We need 20,000 a year of the arm that joins a gate motor's crank to a bracket on the leaf, with two upright pivots 260 to 330 mm apart, a mass below 0.3 kg and either face up, in rain. At the gate pivot, the datum, it takes two pressed-in flanged bushes (12 mm barrels 3 mm long, 18 × 1 mm flanges) and turns in a 10 mm gap with 0.5 to 1 mm of end play, between ears that reach 25 mm along the arm from the axis, with a wall 20 mm behind it; at the other pivot it turns on a 16 mm pin in a fork with a gap of 8 to 10 mm. It carries 1,600 N in push and pull between the pivots and an 80 kg person standing on it, and must leave finger room beside the crank, which folds back along the line between the pivots.

Finger room calls for a bend: 60 degrees at a 120 mm radius puts the inner flank 44.6 mm off the pivot line, with the pivots 309 mm apart. The folded crank lies on that line and takes half its width from the room: beside a crank as wide as the arm, 36 mm, the bend leaves 44.6 − 18 = 26.6 mm, against the 25 mm that a finger needs. A 45 degree bend puts the flank only 26 mm off the line and would leave 8 mm. The operator's designer is asked to keep the crank to 36 mm wide. Toward both pivots the gap still narrows, as beside any crank pinned to its arm, and the operator's manual must warn of it. The pull bends the arm with 1,600 × 62.6 = 100 Nm.

Both pads are 7 mm thick to suit fork and ears. A flat 7 × 36 mm aluminium bar yields under a person (785 N × 309 / 4 = 60,600 Nmm; 60,600 / 294 = 206 MPa), so ramps lift the body to 15 mm. A person on the bend also twists the arm, with 785 × 62.6 = 49 Nm; the first castings are to be loaded there with 80 kg, either face up. The gate pad stays flat for 26 mm, past the ears, and its 18 mm nose clears the wall.

Die-cast A380 allows this shape at low mass, 0.28 kg. A channel below and a recess above leave two edge flanges, joined by a 3 mm web in the straight run. The pull causes about 55 MPa in the bend, a third of A380's yield strength. A notch through the web's end drains both hollows, whichever faces up.

The die parts on the middle plane. The bores are reamed to 12 and 16.2 mm and masked during powder coating.

The model, in CadQuery:

```python
"""Link."""

import math

import cadquery as cq

LINK_W, BAND_T, PAD_T, BODY_T, BEVEL_ANGLE = 36, 6, 7, 15, 33
RUN, BEND_R, BEND_ANGLE, NECK = 158, 120, 60, 55  # the inner flank stands 44.6 off the pivot line: room for half a 36 mm crank and a finger of 25
EYE_PAD, RAMP, RAMP_R = 35, 13, 20
GATE_PAD = 29
EYE_D = 16.2  # the eye runs on the 16 mm elbow pin of the crank fork, whose gap is 8 to 10
SEAT_D = 12  # H7 seat of the ISO 3547-1 bushes
RECESS_FROM, RECESS_TO, RECESS_W, RECESS_R = 37, 155, 13, 5
WEB_T, WEB_TO, DRAIN_W, DRAIN_L = 3, 160, 5, 10  # web under the recess, notched at its end so that rain runs out whichever face is up
HOLLOW_W, HOLLOW_R, HOLLOW_SETBACK, ROOF_Z = 19, 3, 5, 2.5  # one channel in the underside, between two full-depth flanges
LINK_DRAFT, POCKET_DRAFT, EDGE_R, INSIDE_R = 3, 5, 1, 1.5
EYE = cq.Location((RUN, -BEND_R, 0)) * cq.Location((0, 0, 0), (0, 0, 1), -BEND_ANGLE) * cq.Location((NECK, BEND_R, 0))
PADS = [(cq.Location(), GATE_PAD), (EYE * cq.Location((0, 0, 0), (0, 0, 1), 180), EYE_PAD)]


def eye_point(x, y):
    """The place of a point given from the eye, with x along the neck."""
    return (EYE * cq.Location((x, y, 0))).toTuple()[0][:2]


def link_strip(width):
    """A round-ended strip along the link's centre line, from the pivot to the eye."""
    h = width / 2
    return (
        cq.Workplane("XY")
        .moveTo(0, -h)
        .lineTo(RUN, -h)
        .tangentArcPoint(eye_point(-NECK, -h), relative=False)
        .lineTo(*eye_point(0, -h))
        .threePointArc(eye_point(h, 0), eye_point(0, h))
        .lineTo(*eye_point(-NECK, h))
        .tangentArcPoint((RUN, h), relative=False)
        .lineTo(0, h)
        .threePointArc((-h, 0), (0, -h))
        .close()
    )


def link_hollow():
    """The channel that cores out the link's underside and drains through the end of the recess"""
    depth = BODY_T / 2 + ROOF_Z
    floor_y = HOLLOW_W / 2
    roof_y = floor_y - depth * math.tan(math.radians(POCKET_DRAFT))
    # the bend
    hollow = (
        cq.Workplane("YZ", origin=(RUN, 0, 0))
        .polyline([(-floor_y, -BODY_T / 2), (floor_y, -BODY_T / 2), (roof_y, ROOF_Z), (-roof_y, ROOF_Z)])
        .close()
        .revolve(BEND_ANGLE, (-BEND_R, 0, 0), (-BEND_R, -1, 0))
    )
    # the straight lengths, from the bend to the rounded corners at each pad
    for (end, pad), straight in zip(PADS, (RUN, NECK)):
        length = straight - pad - HOLLOW_SETBACK
        channel = (
            cq.Workplane("XY", origin=(straight, 0, -BODY_T / 2))
            .placeSketch(cq.Sketch().rect(2 * length, HOLLOW_W).vertices().fillet(HOLLOW_R).reset())
            .extrude(depth, taper=POCKET_DRAFT)
            .intersect(cq.Workplane("XY").box(straight, LINK_W, 2 * BODY_T, centered=(False, True, True)))
        )
        hollow = hollow.union(channel.val().moved(end))
    # the web under the recess, with its drain
    web_outline = (
        cq.Sketch()
        .rect(2 * WEB_TO, LINK_W)
        .push([(WEB_TO, 0)])
        .slot(2 * DRAIN_L - DRAIN_W, DRAIN_W, mode="s")
        .reset()
        .vertices(">X")
        .fillet(HOLLOW_R)
        .reset()
    )
    web = (
        cq.Workplane("XY", origin=(0, 0, ROOF_Z))
        .placeSketch(web_outline)
        .extrude(-WEB_T / 2 - ROOF_Z, taper=POCKET_DRAFT)
    )
    return hollow.cut(web).edges().filter(lambda e: e.BoundingBox().zmin > -WEB_T).fillet(EDGE_R)


def link_casting():
    """The link before its bores: a flat bar with a bevelled body, recessed above and cored out below."""
    # draft and bevel, lofted between three outlines because a steep taper fails on this bend
    band_w = LINK_W - BAND_T * math.tan(math.radians(LINK_DRAFT))
    top_w = band_w - (BODY_T - BAND_T) * math.tan(math.radians(90 - BEVEL_ANGLE))
    outlines = [
        link_strip(width).translate((0, 0, z)).val()
        for width, z in ((LINK_W, 0), (band_w, BAND_T / 2), (top_w, BODY_T / 2))
    ]
    link = cq.Workplane("XY").newObject([cq.Solid.makeLoft(outlines, True)])
    # a flat pad at each end, with a ramp that blends into pad and body
    for end, pad in PADS:
        above = (
            cq.Workplane("XZ", origin=(0, LINK_W, 0))
            .polyline([(-LINK_W, PAD_T / 2), (pad, PAD_T / 2), (pad + RAMP, BODY_T / 2), (pad + 2 * RAMP, BODY_T / 2), (pad + 2 * RAMP, BODY_T), (-LINK_W, BODY_T)])
            .close()
            .extrude(2 * LINK_W)
            .edges(cq.selectors.BoxSelector((0, -1, 0), (pad + RAMP + 1, 1, BODY_T / 2 + 1)))
            .fillet(RAMP_R)
        )
        link = link.cut(above.val().moved(end))
    link = link.edges().filter(lambda e: e.Center().z > BAND_T / 2 - 0.1).fillet(EDGE_R)
    link = link.mirror("XY", union=True)

    # recess in the straight run
    recess = (
        cq.Workplane("XY", origin=((RECESS_FROM + RECESS_TO) / 2, 0, BODY_T / 2))
        .placeSketch(cq.Sketch().rect(RECESS_TO - RECESS_FROM, RECESS_W).vertices().fillet(RECESS_R).reset())
        .extrude((WEB_T - BODY_T) / 2, taper=POCKET_DRAFT)
    )
    link = (
        link.cut(recess)
        # the rim, from the ramp onwards
        .edges(cq.selectors.BoxSelector((RECESS_FROM, -RECESS_W / 2, BODY_T / 3), (GATE_PAD + 2 * RAMP, RECESS_W / 2, BODY_T / 2 + 1)))
        .fillet(INSIDE_R)
    )
    link = (
        link.faces(cq.selectors.NearestToPointSelector(((RECESS_FROM + RECESS_TO) / 2, 0, WEB_T / 2)))
        .edges()
        .fillet(INSIDE_R)
    )

    # channel in the underside
    hollow = link_hollow()

    def on_channel_rim(edge):
        """Whether an edge runs along the mouth of the channel."""
        middle = cq.Vertex.makeVertex(*edge.positionAt(0.5).toTuple())
        return edge.BoundingBox().zmax < -PAD_T / 2 and hollow.val().distance(middle) < 0.01

    return link.cut(hollow).edges().filter(on_channel_rim).fillet(EDGE_R)


result = (
    link_casting()
    .copyWorkplane(cq.Workplane("XY", origin=(0, 0, BODY_T)))
    .pushPoints([(0, 0)])
    .hole(SEAT_D)
    .pushPoints([eye_point(0, 0)])
    .hole(EYE_D)
)
```
